Children pose the fingers of a toy robot by hand, and each finger's outer link must turn up to 95° both ways on its knuckle and stay where it is put. From the knuckle's axis and the finger's middle plane, the inner link fills the lower half with a disc 9.4 mm across and has an 8.8 mm wide body that begins 5.1 mm from the axis; a 6.8 mm bush rises from it to a 7.8 mm flange between 3.6 and 4.4 mm above the plane, and a 6.5 × 1 mm O-ring lies round the bush on the plane. A 20 g object at the end, 18 mm out, asks for 3.5 N mm of friction. Indoor use; 60,000 a year.

The link is half of a lap joint. Its own 9.4 mm disc fills the upper half of the knuckle and turns round the bush. It is moulded in PA6, which is tough and wears slowly under turning by hand.

Friction comes from the ring. An 8.3 mm recess leaves 0.75 mm beside the bush for the 1 mm cord, a squeeze of 25 %. Above it the bore clears the bush by 0.1 mm all round. A shoulder 3.45 mm up sits under the bush's flange with 0.15 mm of play, so the flange keeps the link on without clamping it.

The octagonal body, 8.8 mm across flats, begins 5.1 mm from the axis and so passes the inner link's disc with 0.4 mm to spare. It ends in a beaded stud 18 mm out. A slide cores the link from its end with a hole of about 3.3 mm, which leaves 2.8 mm of wall in the body where a solid would sink.

The model, in CadQuery:

```python
"""Finger tip."""

import math
import cadquery as cq

DRAFT = 0.6
SLOPE = math.tan(math.radians(DRAFT))
FINGER_AF = 8.8
KNUCKLE_D = 9.4
KNUCKLE_PIN = 6.8
TIP_L = 18
KNUCKLE_FLANGE = 7.8
KNUCKLE_SEAT = 3.6
RING_GLAND = (8.3, 1.2)


def turned(profile, plane="XZ"):
    """Revolves a profile of (diameter, height) about the plane's y axis: z for XZ, x for ZX."""
    rim = [(d / 2, h) for d, h in profile]
    return (
        cq.Workplane(plane)
        .polyline([(0, rim[0][1]), *rim, (0, rim[-1][1])])
        .close()
        .revolve(360, (0, 0), (0, 1))
    )


def knuckle_pin(z, more=0):
    """The knuckle bush's diameter at z, and z."""
    return KNUCKLE_PIN + 2 * SLOPE * z + more, z


half = FINGER_AF / 2

# the octagonal body, without draft: a square bar with its corners cut to equal sides
body = (
    cq.Workplane("YZ", origin=(5.1, 0, 0))
    .rect(FINGER_AF, FINGER_AF)
    .extrude(TIP_L - 3.6 - 5.1)
    .edges("|X")
    .chamfer(FINGER_AF / (2 + math.sqrt(2)))
)

# the knuckle and its neck narrow upwards by the draft
base = cq.Workplane("XY", origin=(0, 0, 0.05))
height = half - 0.02 - 0.05
knuckle = base.circle(KNUCKLE_D / 2).extrude(height, taper=DRAFT)
neck = base.center(6.5 / 2, 0).rect(6.5, 2 * 2.9).extrude(height, taper=DRAFT)

tip = turned([(6, TIP_L - 4), (5.4, TIP_L - 2), (7, TIP_L - 1.2), (7, TIP_L - 0.5), (6.2, TIP_L)], "ZX")

seat = KNUCKLE_SEAT - 0.15
socket = turned([
    (RING_GLAND[0], 0),
    RING_GLAND,
    knuckle_pin(RING_GLAND[1], 0.2),
    knuckle_pin(seat, 0.2),
    (KNUCKLE_FLANGE + 0.2, seat),
    (KNUCKLE_FLANGE + 0.2, half),
])
bore = turned([(3.4, TIP_L + 0.1), (3.15, 7)], "ZX")

result = body.union(knuckle.union(neck)).union(tip).cut(socket).cut(bore)
```
